We need the top plate of a road robot. It carries a traffic cone, and two people lift the whole 25 kg machine by it with the cone on. Datum: middle of the top face, front −y; mm.

- Cone: base 324 square, middle at y +9, 50 N.
- Two clamp bars straddle the plate, 475.2 between their legs. M6 threads for their knobs at z −15, y −184, −157, −130, 103, 130 and 157, both sides. Nut heads stand out 0.6.
- Body below: M4 screws at x ±146, y ±37 and ±111; and x ±49.5, y ±224.
- Antennas: 6.5 holes at x ±77, y −201. Stop button: 22.3 at x −174, y 223.
- Lamp brackets: M4 studs at x ±174, y −202 and −223. The lamp's top is at z −37, under the front edge.
- Camera foot: y −243 to −199.
- Tyres: x ±150.5 to ±205.5, y ±57 to ±217, tops at z −10.
- Speaker box, open at the top: x 137 to 232, y ±47, top at z −7.

Outdoors, 200 a year.

A flat plate would flex under a 25 kg lift and has no face for the knobs, so the edges fold down. I use 1.5 mm DC01: laser-cut, eight skirts folded from one blank, corners welded and dressed, then powder-coated.

The width is 474. With a 0.6 nut head on each side, that fills the bars' 475.2. The length of 488 carries the camera's foot to its front edge. Skirts 32 deep take the knobs' rivet nuts in 9 mm holes and stop 5 above the lamp. The corners are cut off by 50.

A bow handle with 120 between its screws stands on top at each side: 6.6 holes for M6 at x ±200, y ±60, with 18 mm washers below. Its middle is 38 outside the cone's base, so hands reach it with the cone on. At its screws the round tyres are 58 lower than at their tops, and clear the heads.

Hand openings in the plate would save the handles, but are not safe to lift by. At 198 long they would run to y ±99, 42 over the tyres, where a turning wheel can pull fingers into the 8.5 under the plate; at +x the speaker box's edges would also cross the opening, 5.5 under the plate.

The lamp's studs press into 4 mm holes. Three small holes beside one fold are drilled after folding, which would pull them out of round if they were cut in the blank.

CAD program (CadQuery, mm):

```python
"""Deck. Eight skirts fold down from one blank; their corners are welded and dressed. The origin is on the top face."""

import math
import cadquery as cq

CLEAR = {3: 3.4, 4: 4.5, 5: 5.5, 6: 6.6}  # ISO 273, medium
SEAM = 0.5  # gap at a corner, which the weld then fills; the bead is not drawn
DECK_W, DECK_L, DECK_Z, DECK_T = 474, 488, 170, 1.5
SKIRT, DECK_CORNER = 32, 50
HANDLE_X, HANDLE_PITCH = 200, 120  # a bow handle on top at each side; openings here would let fingers reach the tyres
NUT_Z, NUT_PITCH, RIVET_HOLE = 155, 27, 9
NUT_ROWS = (-157, 130)  # the middle nut of each row of three
LIGHT_STUD_X, LIGHT_STUD_Y = 174, (202, 223)  # the rear end has the same holes, unused, but for the one where the stop button stands
SPARE_4, SPARE_3 = (156, 231), [(187, -210), (196, -219), (218, -170), (218, -116), (218, 67)]
EDGE_HOLES = [(231, y) for y in (-170, -65, 67)]  # so near the fold that it would distort them: drilled after folding
SIDE_SCREW_X, SIDE_SCREW_PITCH = 146, 74  # under the cone's base
END_SCREW_X, END_SCREW_Y = 49.5, 224
ANTENNA_X, ANTENNA_Y, SMA_HOLE = 77, -201, 6.5
STOP_AT, STOP_HOLE = (-LIGHT_STUD_X, LIGHT_STUD_Y[1]), 22.3  # stop button on the rear corner at -x, clear of cone and bar
BOTH = (1, -1)
SIDE_SCREWS = [(s * SIDE_SCREW_X, (k - 1.5) * SIDE_SCREW_PITCH) for s in BOTH for k in range(4)]
REAR_SCREWS = [(s * END_SCREW_X, END_SCREW_Y) for s in BOTH]
FRONT_SCREWS = [(s * END_SCREW_X, -END_SCREW_Y) for s in BOTH]
DECK_SCREWS = SIDE_SCREWS + REAR_SCREWS + FRONT_SCREWS
SKIRT_NUTS = [y + k * NUT_PITCH for y in NUT_ROWS for k in (-1, 0, 1)]


def corners(size, middle=(0, 0)):
    """The four corners of a rectangle."""
    return [(middle[0] + i * size[0] / 2, middle[1] + k * size[1] / 2) for i in BOTH for k in BOTH]


def folded(t, bend):
    """Section of a folded sheet, its outer faces on the axes; the inside radius is one thickness."""
    return [(-2 * bend, 0), (-bend, 0), (0, -bend), (0, -2 * bend),
            (-t, -2 * bend), (-t, -bend), (-bend, -t), (-2 * bend, -t)]


t, bend = DECK_T, 2 * DECK_T
mitre = math.tan(math.radians(22.5))

# flat top, up to the bends
deck = (
    cq.Workplane("XY")
    .rect(DECK_W - 2 * bend, DECK_L - 2 * bend)
    .extrude(-t)
    .edges("|Z")
    .chamfer(DECK_CORNER - bend * (1 - mitre))
)

# bends and skirts, one for each side of the octagon
section = folded(t, bend)
for i, k in [(i, k) for i in (-1, 0, 1) for k in (-1, 0, 1) if i or k]:
    middle = (i * (DECK_W - DECK_CORNER * abs(k)) / 2, k * (DECK_L - DECK_CORNER * abs(i)) / 2, 0)
    if i and k:
        length = DECK_CORNER * math.sqrt(2)
    else:
        length = (DECK_L if i else DECK_W) - 2 * DECK_CORNER
    across = cq.Plane(origin=middle, xDir=(i, k, 0), normal=(k, -i, 0))
    fold = (
        cq.Workplane(across)
        .moveTo(*section[0])
        .lineTo(*section[1])
        .tangentArcPoint(section[2], relative=False)
        .lineTo(*section[3])
        .lineTo(*section[4])
        .lineTo(*section[5])
        .tangentArcPoint(section[6], relative=False)
        .lineTo(*section[7])
        .close()
        .extrude(length / 2 - bend * mitre - t / 2, both=True)
    )
    skirt = (
        cq.Workplane(across)
        .center(-t / 2, -(SKIRT + bend) / 2)
        .box(t, SKIRT - bend, length - 2 * t * mitre - SEAM)
    )
    deck = deck.union(fold).union(skirt)

light_holes = [p for y in LIGHT_STUD_Y for p in corners((2 * LIGHT_STUD_X, 2 * y)) if p != STOP_AT]
for d, places in ((CLEAR[4], DECK_SCREWS), (4, light_holes + corners([2 * v for v in SPARE_4])), (3, SPARE_3 + EDGE_HOLES),
                  (SMA_HOLE, [(s * ANTENNA_X, ANTENNA_Y) for s in BOTH]), (STOP_HOLE, [STOP_AT]),
                  (CLEAR[6], corners((2 * HANDLE_X, HANDLE_PITCH)))):
    deck = deck.cut(cq.Workplane("XY").pushPoints(places).circle(d / 2).extrude(-t))

# rivet nuts
deck = deck.cut(
    cq.Workplane("YZ")
    .pushPoints([(y, NUT_Z - DECK_Z) for y in SKIRT_NUTS])
    .circle(RIVET_HOLE / 2)
    .extrude(DECK_W, both=True)
)

result = deck
```
